Emptied component tape comes out of the back of a feeder bank and has to go down, not into the machine. Design what turns it.

Heights are from the floor; y = 0 is the machine's middle, the operator's side is negative, and x = 0 is the bank's middle. Tapes 8 mm wide leave the feeders at y = -173, height 925.5, moving toward +y, from feeders whose middles are spread over x = ±285. Each tape runs 2.7 mm to the +x side of its feeder's middle, so the outermost edges are at x = -286.3 and +291.7. Behind the feeders a connector rail reaches back to y = -144. A slide takes the tape at height 790; it lies between two legs and is only 524 mm wide. The steel floor plate is at 671.5, and a column's foot begins at y = -100. Placing heads pass overhead at 977, and nozzles dip down at y = -225.

The tape is light but stiff and has sharp edges. Some 480 a year. The part goes in sideways once the columns are up.

Stiff tape follows whatever it runs into, so the top is a lip that leans toward the feeders, from height 918 at y = -126 up to 940 at y = -156. Tape arriving at 925.5 meets its underside and turns down. The lip stays about 36 mm below the heads.

The wall stands at y = -126, 18 mm behind the connector rail, which leaves a shaft for the tape. Its foot turns back and ends at y = -102, just short of the column. Two M5 screws hold it.

The lanes are wider than the slide. Between heights 905 and 800 the sheet narrows from 588 to 508 mm, and a flange 15 mm deep along each slanted edge steers the outer tapes inward. The flanges clear the connector rail by 3 mm. The outermost tape on the +x side sets the upper width: the flanges' inner faces are at x = ±294.4 at their upper ends, and that tape passes inside with 2.7 mm to spare. On a sheet 580 mm wide they would be at ±290.5, and the tape would come down on a flange's end with 1.2 mm of its width, and could jam there.

It is 1.9 mm DC01, laser-cut, bent and powder-coated. Every bend is straight, and one sheet makes the whole part.

The model, in FreeCAD:

```python
"""Tape chute. Turns the spent tape down behind the bank; its two wings steer the outer lanes in between the shelf's legs."""

import math
import FreeCAD as App
import Part
from FreeCAD import Vector

SHEET = 1.9
INCH = 25.4
FACED = 2
CLEARANCE = {3: 3.4, 4: 4.5, 5: 5.5, 6: 6.6, 8: 9, 10: 11}
TUBE = 76.2
HIGH_Z = 610
FRAME_TOP = HIGH_Z + TUBE / 2
TABLE = FRAME_TOP + INCH - FACED
CHUTE_X, CHUTE_Y, CHUTE_KNEE, CHUTE_LIP, CHUTE_HEEL = 298, -126, 918, (-156, 940), -102
SLIDE_X = 262
FUNNEL_Z = (800, 905)
FUNNEL_D = 15
UP, RIGHT, BACK = Vector(0, 0, 1), Vector(1, 0, 0), Vector(0, 1, 0)


def outline(corners, origin, u, v):
    """A face through (u, v) corners; a third number rounds that corner."""
    points = [origin + u * c[0] + v * c[1] for c in corners]
    ends, arcs = [], []
    for i, (corner, point) in enumerate(zip(corners, points)):
        r = corner[2] if len(corner) > 2 else 0
        if r:
            before = (points[i - 1] - point).normalize()
            after = (points[(i + 1) % len(points)] - point).normalize()
            half = before.getAngle(after) / 2
            start = point + before * (r / math.tan(half))
            end = point + after * (r / math.tan(half))
            middle = point + (before + after).normalize() * (r / math.sin(half) - r)
            ends.append((start, end))
            arcs.append(Part.Arc(start, middle, end).toShape())
        else:
            ends.append((point, point))
            arcs.append(None)
    edges = []
    for i, arc in enumerate(arcs):
        edges.append(Part.LineSegment(ends[i - 1][1], ends[i][0]).toShape())
        if arc:
            edges.append(arc)
    return Part.Face(Part.Wire(edges))


def folded(t, *corners):
    """The section of a bent sheet: corners along one face, the metal to their left, inside radius t."""
    points = [Vector(c[0], c[1], 0) for c in corners]
    runs = [(b - a).normalize() for a, b in zip(points, points[1:])]
    near, far = [], []
    for point, before, after in zip(points, runs[:1] + runs, runs + runs[-1:]):
        turn = before.cross(after).z
        radii = (0, 0) if abs(turn) < 1e-9 else (2 * t, t) if turn > 0 else (t, 2 * t)
        across = point + UP.cross(before + after) * (t / (1 + before.dot(after)))
        near.append((point.x, point.y, radii[0]))
        far.append((across.x, across.y, radii[1]))
    return near + far[::-1]


CHUTE_BOLTS = [Vector(x, CHUTE_HEEL - 10, TABLE) for x in (-200, 200)]

section = folded(SHEET, CHUTE_LIP, (CHUTE_Y, CHUTE_KNEE), (CHUTE_Y, TABLE), (CHUTE_HEEL, TABLE))
chute = outline(section, Vector(-CHUTE_X, 0, 0), BACK, UP).extrude(RIGHT * (2 * CHUTE_X))

low, high = Vector(SLIDE_X - 8, CHUTE_Y, FUNNEL_Z[0]), Vector(CHUTE_X - 4, CHUTE_Y, FUNNEL_Z[1])  # the outermost tape comes down inside the wings
side = [(low.x, TABLE), (low.x, low.z), (high.x, high.z), (high.x, CHUTE_LIP[1] + 5)]
front = CHUTE_LIP[0] - 5
blank = outline(side + [(-x, z) for x, z in side[::-1]], Vector(0, front, 0), RIGHT, UP)
chute = chute.common(blank.extrude(BACK * (CHUTE_HEEL - front)))

along = (high - low).normalize()
section = folded(SHEET, (-5, 0), (SHEET, 0), (SHEET, -FUNNEL_D))
wing = outline(section, low + along * 4, BACK.cross(along), BACK).extrude(along * ((high - low).Length - 8))
chute = chute.multiFuse([wing, wing.mirror(Vector(0, 0, 0), RIGHT)]).removeSplitter()

chute = chute.cut([Part.makeCylinder(CLEARANCE[5] / 2, SHEET, p, UP) for p in CHUTE_BOLTS])

result = chute
Part.show(result)
```
